In a wire EDM the upper wire linkage hangs from a small cross slide. We need the slide's plate, between its rail blocks and the carrier that holds the linkage. Millimetres from the carrier's middle, level with the blocks' faces; y runs back along the travel.

1. Four blocks at x ±75, y 22 and 132, each with M4 threads 7 deep on a 26 x 26 square.
2. The ball nut's housing, 54 wide and 30 long, stands on top at x 0, y 7, and pushes with up to 1690 N.
3. The carrier's top face, x ±108 and y ±13, lies at z -20. It must refit in line.
4. Carrier and linkage weigh about 20 kg, an estimate, centred near y -32.
5. Underneath, a pointer's foot starts at x 98, y 95, and a cable clip's plate ends at x -76, y 176.
6. 50 a year.

The load hangs in front of all four blocks, so the front pair carries more than the weight: 20 x 9.81 x (132 + 32) / 110 = 292 N. Shared by eight M4 screws that is 37 N each.

The plate is cast iron bar, milled, with both faces ground so that the carrier follows the rails. It measures 220 x 250 x 20 mm, and so reaches blocks, nut, pointer and clip.

The carrier's top covers some of the screws that hold front blocks and nut housing. All these heads are therefore sunk from below: the M4 x 20 by 5 mm, the M5 x 20 by 9 mm.

Two M8 threads at x ±38 take the carrier. They run right through, which makes them easy to tap. Reamed 8 mm holes at x ±90 receive its dowels. At 180 mm apart these bring it back into line. Small threads underneath hold pointer and clip.

The part in CadQuery (millimetres):

```python
"""V plate. Its origin is the middle of its top face, 101 mm behind the brief's datum."""

import cadquery as cq

THIN = 1.21
PLATE = 3.04
SNUG = 0.02
COLUMN_Y = 300
CARRIAGE_T = 22
ARM_W = 244
V_PLATE, V_PLATE_Y, PLATE_CORNER = (220, 250, 20), 150, 3
V_HOUSING_L = 644
V_HOUSING_W = 268
UV_GAUGE = 150
UV_BLOCK_SPAN = 110
UV_NUT_AT = -252
CARRIER_Y = (36, 62)
V_LOOP_AT = (-144, 75)
LONG_POINTER = (40, 34)

RAIL_15_PATTERN = (26, 26, 4, 7)  # along, across, thread, depth
RAIL_20_TOP = 30
PITCH = {3: 0.5, 4: 0.7}
CLEARANCE = {4: 4.5, 5: 5.5}
COUNTERBORE = {4: 8, 5: 10}


def wide(size, middle=0):
    return middle - size / 2, middle + size / 2


def grid(xs, ys):
    """All points with these coordinates."""
    return [(x, y) for x in xs for y in ys]


def holes(points, diameter, depth):
    """Holes that go up from the underside of the plate."""
    return (
        cq.Workplane("XY", origin=(0, 0, -V_PLATE[2]))
        .pushPoints(points)
        .circle(diameter / 2)
        .extrude(depth)
    )


ARM_Y = COLUMN_Y - RAIL_20_TOP - CARRIAGE_T - ARM_W / 2

# Hole centres, seen from the middle of the plate
along, across, block_d, block_depth = RAIL_15_PATTERN
V_BLOCK_SCREWS = [
    point
    for x, y in grid(wide(UV_GAUGE), wide(UV_BLOCK_SPAN, ARM_Y - V_PLATE_Y))
    for point in grid(wide(across, x), wide(along, y))
]
TAPER_HOUSING_SCREWS = grid(wide(40), wide(16, ARM_Y - V_HOUSING_L / 2 - UV_NUT_AT - V_PLATE_Y))
CARRIER_LINE = sum(CARRIER_Y) / 2 - V_PLATE_Y
CARRIER_SCREWS = grid(wide(76), [CARRIER_LINE])
CARRIER_DOWELS = grid(wide(180), [CARRIER_LINE])
V_POINTER_SCREW = [(V_HOUSING_W / 2 + 4 + 6 - LONG_POINTER[0], -6)]
CLIP_PLATE_SCREWS = [(V_LOOP_AT[0] + y, V_LOOP_AT[1]) for y in (40, 60)]

part = (
    cq.Workplane("XY")
    .box(*V_PLATE, centered=(True, True, False))
    .translate((0, 0, -V_PLATE[2]))
    .edges("|Z")
    .fillet(PLATE_CORNER)
)

# Clearance holes and counterbores, then the carrier's dowel holes and M8 threads
block_grip = 20 - block_depth + 2
part = (
    part.cut(holes(V_BLOCK_SCREWS, CLEARANCE[block_d], V_PLATE[2]))
    .cut(holes(V_BLOCK_SCREWS, COUNTERBORE[block_d], V_PLATE[2] - block_grip))
    .cut(holes(TAPER_HOUSING_SCREWS, CLEARANCE[5], V_PLATE[2]))
    .cut(holes(TAPER_HOUSING_SCREWS, COUNTERBORE[5], V_PLATE[2] - 11))
    .cut(holes(CARRIER_DOWELS, 8 + SNUG, V_PLATE[2]))
    .cut(holes(CARRIER_SCREWS, 8, V_PLATE[2]))
)

# Blind threads for pointer and clip, with room for the lead of the tap
part = (
    part.cut(holes(V_POINTER_SCREW, 3, 6 - THIN + 3.5 * PITCH[3]))
    .cut(holes(CLIP_PLATE_SCREWS, 4, 10 - PLATE + 3.5 * PITCH[4]))
)

result = part
```
